To connect an unstripped solid wire to a circuit board, this contact must cut the insulation and keep hold of the copper, which is 0.51 to 0.64 mm thick (24 to 22 AWG). Heights count from the board's rear face: the seated wire's centre lies at about 4.8 mm, and a plastic pocket of 2.7 × 0.8 mm surrounds the contact up to 8.6 mm. The board is 1.6 mm thick with a drilled and plated 1.2 mm hole, and 1.1 mm is free beyond it. The wire is punched in from above, and the board has to take that push. Each contact carries 1.5 A indoors. A jack uses eight, which makes 16,000,000 a year.

The copper must be held by a lasting spring force, so the fork is stamped from 0.5 mm phosphor bronze and tinned. A V, 1.3 mm wide at its mouth, leads the wire into a 0.4 mm slit, 78% of the thinnest copper and 62% of the thickest. The slit ends in a 0.5 mm round eye 2.3 mm below the wire, which gives the tines length to bend. At an estimated 19 N on 24 AWG, a tine sees 19 × 2.3 ÷ (0.5 × 0.95² / 6) = 580 MPa and springs back; 22 AWG sets it a little.

Shoulders 2.4 mm wide put the punch load on the board. The tail is 1.3 mm at its widest, and a strip 0.5 mm thick has only √(1.2² - 0.5²) = 1.09 mm in the hole. An eye between two 0.4 mm webs lets it close and grip without solder.

The model, in CadQuery:

```python
"""Wire fork. Insulation displacement contact, flat in x and y, with its shoulders on y = 0."""

import cadquery as cq

FORK_T, FORK_W, FORK_H, FORK_SLIT, FORK_EYE, FORK_EYE_Z = 0.5, 2.4, 8.4, 0.4, 0.5, 2.5
FORK_TIP, FORK_MOUTH, FORK_V = 2.1, 1.3, 1.1
NEEDLE = [(0.25, -2.3), (0.65, -1.1), (0.65, -0.8), (0.5, 0)]  # half of a fork's press-fit tail
NEEDLE_EYE = [(0.05, -1.7), (0.25, -1.1), (0.25, -0.8), (0.1, 0)]  # half of its eye, between two even webs
FORK_HALF = [*NEEDLE, (FORK_W / 2, 0), (FORK_W / 2, FORK_EYE_Z), (FORK_TIP / 2, FORK_H)]
FORK_GAP = [(FORK_SLIT / 2, FORK_EYE_Z), (FORK_SLIT / 2, FORK_H - FORK_V), (FORK_MOUTH / 2, FORK_H)]


def even(half, about=0):
    """A symmetric outline from its right half."""
    return [(about + u, z) for u, z in half] + [(about - u, z) for u, z in half[::-1]]


fork = cq.Workplane("XY").polyline(even(FORK_HALF)).close().extrude(FORK_T / 2, both=True)

# The slit grips the copper; the V that parts the insulation keeps its sheared edge, without coining
gap = cq.Workplane("XY").polyline(even(FORK_GAP)).close().extrude(FORK_T, both=True)
fork = fork.cut(gap)
eye = cq.Workplane("XY").center(0, FORK_EYE_Z).circle(FORK_EYE / 2).extrude(FORK_T, both=True)
fork = fork.cut(eye)

# The tail's eye closes a little in the board's plated hole
needle_eye = cq.Workplane("XY").polyline(even(NEEDLE_EYE)).close().extrude(FORK_T, both=True)
fork = fork.cut(needle_eye)

result = fork
```
